- Closes the front of a 16 mm air cylinder, and guides and seals its piston rod.
- Datum: the cylinder's front face, depths inward in mm.
- Cylinder: 18 mouth down to a step at 3.7, then a 16.7 seat. An 18 x 1 circlip's groove ends at 2.6.
- An air passage enters the seat from 10 to 12 and must stay open to the chamber.
- Piston rod: 7.96 diameter, sliding at up to 500 mm/s. Separate guides take the side load.
- Seals to house: U-cup 8 x 12 x 2.5, O-ring 15 x 1.
- An elastic stop ring sits with its back at 8.6. Its bore is 10.5, with a 9.8 bead 0.75 thick at the back. The piston stops at 12.6 and must not touch metal when it squeezes the ring by 1.7.
- Load: 1.4 kN outward at the stop; 15 bar proof.
- Greased once, dry air. 12,000 a year.

Every surface is round and several must be concentric, so the collar is turned in 6061-T6. A rim 1 mm thick lies between the cylinder's step and the circlip, with 0.1 mm of float so that the ring can spring in.

The O-ring groove ends at a depth of 7.8, outboard of the air passage. Its 15.15 floor squeezes the cord by about a fifth. The U-cup sits in a closed groove behind a 9 mm mouth and is folded in through it, so it needs no retainer.

Behind the seal, 3.6 mm of plain 8 mm bore guides the rod with 0.04 mm of play. That short length is enough because the side load goes elsewhere. A 10.4 mm boss with a 9.7 mm neck holds the stop ring. It ends at 10.6, 2 mm short of the piston, so a squeeze of 1.7 mm leaves 0.3 mm.

The part in CadQuery (millimetres):

```python
"""Collar. Its outer face, z = 0, lies 2.7 mm deep from the cylinder's front face, and z runs inward."""

import cadquery as cq

STROKE = 75
EDGE_BREAK = 0.3
BODY_L = 108
MOUTH_D, SEAT_D = 18, 16.7
RING_EDGE = 1.5
RING_GROOVE_W = 1.1
RING_X = RING_EDGE + RING_GROOVE_W
CLOSURE_FLOAT = 0.1  # room for the ring to spring in
CLOSURE_X = RING_X + CLOSURE_FLOAT
RIM_T, RIM_PLAY = 1, 0.08  # a closure's rim lies between the ring and the mouth's floor
ROD_D = 8
PISTON_L = 10
BUMPER_T = 4
BOSS_D, BOSS_L, BOSS_LEAD, NECK_D, NECK_W = 10.4, 2, 0.4, 9.7, 0.8  # a bumper snaps over it
CLOSURE_PLAY, COVER_FLANGE = 0.08, 3.7
COLLAR_FLANGE = BODY_L - STROKE - PISTON_L - 2 * (CLOSURE_X + BUMPER_T) - COVER_FLANGE
ORING_GROOVE_D = 15.15
ORING_GROOVE_W = 1.3
ORING_LAND = 0.8
ROD_SEAL_Z, ROD_SEAL_W, ROD_SEAL_D, ROD_SEAL_MOUTH = 1, 3, 12, 9  # groove, and the mouth that the seal is folded through


def oring_z(flange):
    """Where a closure's O-ring groove starts."""
    return flange - ORING_LAND - ORING_GROOVE_W


def closure(flange):
    """The collar before it is bored: a rim, a flange with its O-ring groove, and the bumper's boss. The outer face is z = 0."""
    rim, r, boss, c, length = (MOUTH_D - RIM_PLAY) / 2, (SEAT_D - CLOSURE_PLAY) / 2, BOSS_D / 2, EDGE_BREAK, flange + BOSS_L
    groove, neck, z = ORING_GROOVE_D / 2, NECK_D / 2, oring_z(flange)
    return (
        cq.Workplane("XZ")
        .polyline([
            (0, 0), (rim - c, 0), (rim, c), (rim, RIM_T), (r, RIM_T),
            (r, z), (groove, z), (groove, z + ORING_GROOVE_W), (r, z + ORING_GROOVE_W),
            (r, flange - c), (r - c, flange),
            (neck, flange), (neck, flange + NECK_W), (boss, flange + NECK_W),
            (boss, length - BOSS_LEAD), (boss - BOSS_LEAD, length), (0, length),
        ])
        .close()
        .revolve(360, (0, 0, 0), (0, 1, 0))
    )


blank = closure(COLLAR_FLANGE)
rod_seal = cq.Workplane("XY", origin=(0, 0, ROD_SEAL_Z)).circle(ROD_SEAL_D / 2).extrude(ROD_SEAL_W)
mouth = cq.Workplane("XY").circle(ROD_SEAL_MOUTH / 2).extrude(ROD_SEAL_Z)
collar = (
    blank
    .faces(">Z").workplane(origin=(0, 0, 0))
    .cskHole(ROD_D, ROD_D + 2 * EDGE_BREAK, 90)
    .cut(rod_seal)
    .cut(mouth)
    .faces("<Z").edges(cq.selectors.RadiusNthSelector(0)).chamfer(EDGE_BREAK)
)

result = collar
```
